A governor in a toy's clockwork has a small steel rocker that swings to and fro about 100 times a second. This part is its axle and must turn with it. Datum: the axle's line and the middle plane between the motor plates; X to the left.

- The plates' inner faces are at X ±5.0. They are 0.46 mm thick and have 1.3 mm holes.
- The rocker is 0.91 mm thick with a 2.36 mm bore. It must sit square, from X −4.60 to −3.69, and never work loose.
- Whatever fixes it must not rub on the plate.
- The escape wheel pushes the rocker with about 0.4 N, first one way and then the other.
- Legs sweep past 0.4 mm outside each plate.
- A drop of oil at each end.
- 50,000 are made a year.

Constant reversal is what loosens a pressed joint, so the rocker is held in three ways. It is pressed on a knurled seat of 2.4 mm and pushed against a collar of 3.4 × 0.8 mm. Then the seat's end is staked into a ring over it. The seat is only 0.91 mm long, too short to square the rocker by itself; the collar does that.

The staked ring is 0.15 mm high, in a gap of 0.40 mm to the plate. The shaft can float 0.1 mm before its shoulder stops it, so 0.15 mm stays free.

The body is 1.8 mm thick and 9.8 mm long between its shoulders. The pivots are 1.2 mm, small to keep friction low, and have 0.1 mm of play. They reach 0.3 mm beyond the plates, or 0.4 mm with the float taken up, which at worst leaves no air to the legs and must be tested. They are chamfered to find their holes.

The shaft is headed from C10C steel, soft enough to stake, and zinc-plated.

CAD program (OpenSCAD, mm):

```openscad
/* Rocker shaft. The rocker is pressed on a knurled seat up to a collar, and the seat's end is staked over it.
The axle lies along Z here: Z is the brief's X, with zero on the same middle plane. */

$fn = 96;

PLATE = 0.46;
PLAY = 0.1;
LEAD = 0.2;  // chamfer on the ends of shafts
INSIDE = 5;  // half the room between the plates
OUTSIDE = INSIDE + PLATE;
SHAFT_D = 1.8;
PIVOT_D = 1.2;
WHEEL_SEAT = 2.4;
ROCKER_T = 0.91;
ROCKER_X = -4.6;
ROCKER_COLLAR = [3.4, 0.8];  // its shaft's collar: diameter, length
ROCKER_STAKE = [0.4, 0.15];  // the staked ring: spread, height

// The height at which step i begins.
function level(start, steps, i) =
    i == 0 ? start : level(start, steps, i - 1) + steps[i - 1][1];

// A round piece along Z, from [diameter, length] steps.
module stepped(start, steps) {
    rotate_extrude()
        polygon([
            [0, start],
            for (i = [0 : len(steps) - 1], end = [0, 1])
                [steps[i][0] / 2, level(start, steps, i + end)],
            [0, level(start, steps, len(steps))]
        ]);
}

// A centred pin with a lead-in on its lower and upper end.
module pointed(diameter, length, lead = LEAD) {
    hull() {
        cylinder(d = diameter, h = length - 2 * lead, center = true);
        cylinder(d = diameter - 2 * lead, h = length, center = true);
    }
}

// The end of a wheel's seat as a step on a thinner core: a ring when fitted, else the length that gives it.
function staked(seat, core, fitted, spread = 0.6, height = 0.3) =
    let (ring = seat + spread)
    fitted ? [ring, height]
           : [seat, height * (pow(ring, 2) - pow(core, 2)) / (pow(seat, 2) - pow(core, 2))];

module pivot_shaft() {
    pointed(PIVOT_D, 2 * (OUTSIDE + 0.3));
    cylinder(d = SHAFT_D, h = 2 * (INSIDE - PLAY), center = true);
}

fitted = true;

ring = staked(WHEEL_SEAT, SHAFT_D, fitted, ROCKER_STAKE[0], ROCKER_STAKE[1]);

union() {
    pivot_shaft();
    stepped(ROCKER_X - ring[1], [ring, [WHEEL_SEAT, ROCKER_T], ROCKER_COLLAR]);
}
```
